- Ties the fixed end of a divider's adjusting screw to one leg and turns in that leg as it swings.
- Datum: the leg's front face, and the axis of a 4.8 mm hole through the leg, which is 2.5 mm thick and hardened.
- The M5 x 0.8 screw runs parallel to the face, 6 mm above it, through the hole's axis. It comes in from one side and ends 3 mm past the axis. It must not turn or slide.
- Swivel: 26 degrees, free after fitting.
- Behind the leg goes a standard washer, 3.2 x 9 x 0.8 mm.
- A similar post on the other leg comes within 14.4 mm, axis to axis.
- Pull along the screw: about 70 N in use, about 380 N when a user forces the nut.
- Damp sheds. Quantity: 50,000 a year.

A round post with a stepped tail suits cold heading, so I use C10C wire, which is also soft enough to rivet. It is cross drilled, countersunk and tapped M5, then zinc plated.

The body is 10 mm across and 12 mm high. That leaves 2.5 mm of steel beside the thread and 3.5 mm above it, and about 7 mm of thread holds the screw, with thread locker.

Riveting must not seize the swivel. The journal is 4.7 mm across and 2.6 mm long, 0.1 mm longer than the leg is thick, and the washer stands on its shoulder, not on the leg. The tail is hollow, 3.1 mm outside and 2.1 mm inside. Its section of 4.1 mm² rolls over before the shoulder's 9.3 mm² gives way.

When the nut is forced, the post tips on its rim and pulls the tail with 380 x 6 / 5 = 456 N, or about 110 MPa.

CAD program (FreeCAD, mm):

```python
"""Anchor post."""

import FreeCAD as App
import Part
from FreeCAD import Vector

LEG_T = 2.5
POST_HOLE = 4.8
POST_D, POST_H, POST_EDGE = 10, 12, 0.4
SCREW_H = POST_H / 2
JOURNAL_D, JOURNAL_L = POST_HOLE - 0.1, LEG_T + 0.1
TAIL_D, TAIL_BORE, TAIL_L, RIVET_D, RIVET_H = 3.1, 2.1, 2.4, 4.6, 0.5
WASHER_T = 0.8
SCREW_D = 5
MOUTH_D = 6  # countersink of the thread

ORIGIN = Vector(0, 0, 0)
UP = Vector(0, 0, 1)
DOWN = Vector(0, 0, -1)


def post_body(riveted):
    """A post without its cross hole: with the rolled head, or with the tail that forms it."""
    tail_end = JOURNAL_L + (WASHER_T if riveted else TAIL_L)
    post = Part.makeCylinder(POST_D / 2, POST_H, ORIGIN, UP)
    top_edges = [e for e in post.Edges if e.BoundBox.ZMin > POST_H / 2]
    post = post.makeChamfer(POST_EDGE, top_edges)
    journal = Part.makeCylinder(JOURNAL_D / 2, JOURNAL_L, ORIGIN, DOWN)
    tail = Part.makeCylinder(TAIL_D / 2, tail_end, ORIGIN, DOWN)
    post = post.fuse(journal).fuse(tail)
    if riveted:
        head = Part.makeCylinder(RIVET_D / 2, RIVET_H, Vector(0, 0, -tail_end), DOWN)
        rim = [e for e in head.Edges if e.BoundBox.ZMax < -tail_end - RIVET_H / 2]
        head = head.makeFillet(RIVET_H / 2, rim)
        post = post.fuse(head)
    bore = Part.makeCylinder(TAIL_BORE / 2, TAIL_L, Vector(0, 0, -JOURNAL_L), DOWN)
    return post.cut(bore).removeSplitter()


riveted = True

# Cross hole along X; its 90 degree countersink is MOUTH_D wide at x = POST_D / 2
# and starts clear of the post
cross_hole = Part.makeCylinder(
    SCREW_D / 2, 2 * POST_D, Vector(-POST_D, 0, SCREW_H), Vector(1, 0, 0)
)
countersink = Part.makeCone(
    MOUTH_D, 0, MOUTH_D, Vector(POST_D / 2 + MOUTH_D / 2, 0, SCREW_H), Vector(-1, 0, 0)
)

result = post_body(riveted).cut(cross_hole).cut(countersink)
Part.show(result)
```
